A small camera watches the jaws of a robot's gripper. Design what holds it on the palm. Distances are from the palm's flat face, and along the gripper from the line of its two screw holes, plus toward the jaws.

- The palm has two M3 threads, 9 mm to each side of the middle.
- The camera is 35 mm wide, weighs 50 g with its lens, and has an M3 thread in each side. Their common axis is 29 mm above the palm and at +3 mm. The camera's aim is set by turning it about this axis.
- Its plug faces the palm. The lead comes up out of the palm at -2 mm, in the middle, through a 6 mm grommet.
- The finger links begin at +9.5 mm, and the palm's rear edge is at -8.
- The camera turns with the gripper and gets knocked.
- Outdoors; 12 a year.

Two side screws on one axis ask for a fork, and the simplest fork is a channel. I cut a strip of 1.5 mm 5052-H32 by laser and bend it twice over a mandrel, because the arms are as long as the channel is wide and would foul an ordinary bending tool. The inside is 35 mm wide, so the camera fits between the arms and the M3 screws clamp it at any angle.

The strip is 15 mm wide, from -7 to +8, which keeps it on the palm and 1.5 mm short of the finger links. The arms taper to round ends of 6.5 mm radius, so there is more width at the bend, where a knock bends them most.

The base has two 3.4 mm holes for the palm's screws. Between them a 6 mm hole takes the grommet, so the lead does not rub on a cut edge. It comes out in the shelter of the arms.

The part in build123d (millimetres):

```python
"""Eye bracket. x runs across the palm, y out of its face and z toward the jaws; the palm's face lies at y = 13 and the line of its screw holes at z = 235."""

from functools import cache
from math import acos, atan2, cos, degrees, hypot, radians, sin, tan
from build123d import *

CLEARANCE = {2.5: 2.9, 3: 3.4, 4: 4.5, 5: 5.5, 6: 6.6}
COUNTERBORE = {2.5: 5, 3: 6, 4: 8, 5: 10, 6: 11}
PALM_Z = 227
PALM_ROOT = 242
PALM_Y = 13
EYE_PIVOT, EYE_X, EYE_T = (42, 238), 19, 1.5
EYE_PATH = [(-EYE_X, EYE_PIVOT[0] + 8), (-EYE_X, PALM_Y), (EYE_X, PALM_Y), (EYE_X, EYE_PIVOT[0] + 8)]


def polar(r, angle, centre=(0, 0)):
    return centre[0] + r * cos(radians(angle)), centre[1] + r * sin(radians(angle))


def at(x, y, z, way=(0, 0, 1)):
    """A place on a face, with +z pointing out of it."""
    return Plane((x, y, z), z_dir=way).location


def joined_up(corners):
    """A face from corners that are single points, or arcs of three points."""
    edges = [Edge.make_three_point_arc(*c) for c in corners if len(c) == 3]
    edges += [Edge.make_line(a[-1], b[0]) for a, b in zip(corners, corners[1:] + corners[:1]) if (Vector(a[-1]) - Vector(b[0])).length > 1e-6]
    return Face(Wire(edges))


def poly(*points):
    """A polygon; a third number rounds that corner."""
    corners = []
    for before, p, after in zip(points[-1:] + points[:-1], points, points[1:] + points[:1]):
        here, r = Vector(p[:2]), p[2] if len(p) > 2 else 0
        a, b = (Vector(before[:2]) - here).normalized(), (Vector(after[:2]) - here).normalized()
        half = radians(a.get_angle(b)) / 2
        corners.append([here + a * (r / tan(half)), here + (a + b).normalized() * (r / sin(half) - r), here + b * (r / tan(half))] if r else [here])
    return joined_up(corners)


def wrap(*circles):
    """The outline that runs anticlockwise round circles (x, y, r); a negative r is a hollow, 0 a corner."""
    normals = [degrees(atan2(b[1] - a[1], b[0] - a[0]) - acos((a[2] - b[2]) / hypot(b[0] - a[0], b[1] - a[1]))) for a, b in zip(circles, circles[1:] + circles[:1])]
    corners = []
    for (x, y, r), come, go in zip(circles, normals[-1:] + normals[:-1], normals):
        sweep = (go - come) % 360 if r > 0 else -((come - go) % 360)
        corners.append([polar(r, come + sweep * k / 2, (x, y)) for k in range(3)] if r else [(x, y)])
    return joined_up(corners)


def folded(path, t, r):
    """The section of a bent sheet that lies to the left of the path, with inside radius r."""
    ways = [(Vector(b) - Vector(a)).normalized() for a, b in zip(path, path[1:])]
    under, over = [], []
    for p, a, b in zip(path, ways[:1] + ways, ways + ways[-1:]):
        turn = a.cross(b).Z
        shift = Vector(-a.Y - b.Y, a.X + b.X) * (t / (1 + a.dot(b)))
        under.append((*p, 0 if abs(turn) < 1e-9 else r + t * (turn > 0)))
        over.append((p[0] + shift.X, p[1] + shift.Y, 0 if abs(turn) < 1e-9 else r + t * (turn < 0)))
    return poly(*under, *reversed(over))


def pad(outlines, z0, z1, plane=Plane.XY, mode=Mode.ADD):
    with BuildSketch(plane.offset(min(z0, z1))) as sketch:
        for outline in outlines if isinstance(outlines, list) else [outlines]:
            add(outline)
    extrude(sketch.sketch, abs(z1 - z0), dir=plane.z_dir, mode=mode)


def keep(outlines, z0, z1, plane=Plane.XY):
    pad(outlines, z0, z1, plane, Mode.INTERSECT)


def spun(*profile):
    """A solid of revolution about z from corners (diameter, z); a third number chamfers that corner."""
    points = []
    for before, p, after in zip(profile[-1:] + profile[:-1], profile, profile[1:] + profile[:1]):
        here = Vector(p[0] / 2, 0, p[1])
        points += [here + (Vector(q[0] / 2, 0, q[1]) - here).normalized() * p[2] for q in (before, after)] if len(p) > 2 else [here]
    return Solid.revolve(Face(Wire.make_polygon(points)), 360, Axis.Z)


def turn(*profile, places=(Location(),), mode=Mode.ADD):
    with Locations(*places):
        add(spun(*profile), mode=mode)


def sink(places, *steps):
    """Round holes from corners (diameter, depth)."""
    turn((0, -steps[0][1]), *((d, -z) for d, z in steps if d), (0, -steps[-1][1]), places=places, mode=Mode.SUBTRACT)


def drilled(places, d, depth, point=0, above=0):
    sink(places, (d, -above), (d, depth), *[(0, depth + d / 2 * point)] * bool(point))


def cleared(places, m, depth, sunk=0, above=0):
    """Clearance holes, counterbored by sunk."""
    head = [(COUNTERBORE[m], -above), (COUNTERBORE[m], sunk), (CLEARANCE[m], sunk)] if sunk else [(CLEARANCE[m], -above)]
    sink(places, *head, (CLEARANCE[m], depth))


EYE_SCREWS = [at(x, PALM_Y + EYE_T, 235, (0, 1, 0)) for x in (-9, 9)]
EYE_PIVOTS = [at(x * EYE_X, *EYE_PIVOT, (x, 0, 0)) for x in (-1, 1)]
EYE_LEAD_Z = 233
EYE_LEAD = at(0, PALM_Y + EYE_T, EYE_LEAD_Z, (0, 1, 0))


@cache
def make_eye_bracket():
    y, z = EYE_PIVOT
    with BuildPart() as bracket:
        pad(folded(EYE_PATH, EYE_T, EYE_T), PALM_Z + 1, PALM_ROOT + 1)
        keep(wrap((PALM_Y + 8, PALM_Z + 1, 0), (y, z - 1.5, 6.5), (PALM_Y + 8, PALM_ROOT + 1, 0), (0, PALM_ROOT + 1, 0), (0, PALM_Z + 1, 0)), -EYE_X, EYE_X, Plane.YZ)
        cleared(EYE_SCREWS + EYE_PIVOTS, 3, EYE_T)
        drilled([EYE_LEAD], 6, EYE_T)
    return bracket.part


result = make_eye_bracket()
```
